When a climber parks a rope grab, this spring must press its cam onto the rope at least five times harder than the cam's own 18 Nmm return spring. It sits on a 4.9 mm post with 9.6 mm under the head. Taking that post as 0,0, a turn-button stands on another post at 8.25,-10.25 mm; in the running setting it offers two flats at right angles, one along y = -4.25 and one along x = 4.25, and turning it 78 degrees presents two such flats again, tilted 12 degrees clockwise. The cam turns about 26.6,0; its peg, 2.4 mm across, is then near 15.8,-7.2, and must not be touched in the running setting. The spring must also hold the button in both settings; wet use, 10,000 a year.

One spring can do both jobs if its two legs grip the button. The legs stand at right angles, so they lie flat on the button in either setting, and have to be forced apart to pass its corners. That makes the click.

Turning the button 78 degrees swings the whole spring by 90 - 78 = 12 degrees on its post. The upper leg, 18.5 mm long, then lands on the cam's peg; in the running setting it clears a peg at that place by about 1.8 mm.

The wire is 1.5 mm stainless 301, coiled to a 7 mm mean diameter with 4.75 turns. That leaves 5.5 mm inside for the post and makes the coil 8.9 mm high under the head. With 28 degrees of preload it holds about 200 Nmm. On the peg this becomes some 15 N, which acts about 10 mm from the cam's pivot and so adds 15 x 10 = 150 Nmm, about eight times the return spring's 18. The lower leg needs only 11.5 mm.

The model, in FreeCAD:

```python
"""Park spring."""

from math import cos, radians, sin

import FreeCAD as App
import Part
from FreeCAD import Vector


def polar(r, angle, about=(0, 0)):
    return about[0] + r * cos(radians(angle)), about[1] + r * sin(radians(angle))


PARK_SPRING = dict(wire=1.5, r=3.5, turns=4, hand=-1, preload=28, lower=(-90, 11.5, 0), upper=(0, 18.5, 0))
COIL_GAP = 0.05


def coil(spring):
    """Degrees and pitch of a spring's coil, and the height of its upper leg over the lower."""
    angle = 360 * spring["turns"] + spring["hand"] * (spring["lower"][0] - 180 - spring["upper"][0]) % 360
    pitch = spring["wire"] + COIL_GAP
    return angle, pitch, pitch * angle / 360


def along_leg(spring, side, length):
    """A point in plan on a spring's "lower" or "upper" leg."""
    heading = spring[side][0]
    return polar(length, heading, polar(spring["r"], heading + spring["hand"] * (90 if side == "upper" else -90)))


def leg(spring, side):
    """The corners of a leg, from the coil to its end."""
    z = coil(spring)[2] if side == "upper" else 0
    return [Vector(*along_leg(spring, side, length), z) for length in (0, spring[side][1])]


spring = PARK_SPRING

_, pitch, height = coil(spring)
lower = leg(spring, "lower")
upper = leg(spring, "upper")

helix = Part.makeHelix(pitch, height, spring["r"], 0, spring["hand"] > 0)
helix.rotate(Vector(0, 0, 0), Vector(0, 0, 1), spring["lower"][0] - 90 * spring["hand"])
path = Part.Wire(
    [Part.makeLine(lower[1], lower[0]), *helix.Edges, Part.makeLine(upper[0], upper[1])]
)

profile = Part.Wire(Part.Circle(lower[-1], Vector(0, 1, 0), spring["wire"] / 2).toShape())
result = path.makePipeShell([profile], True, False)
Part.show(result)
```
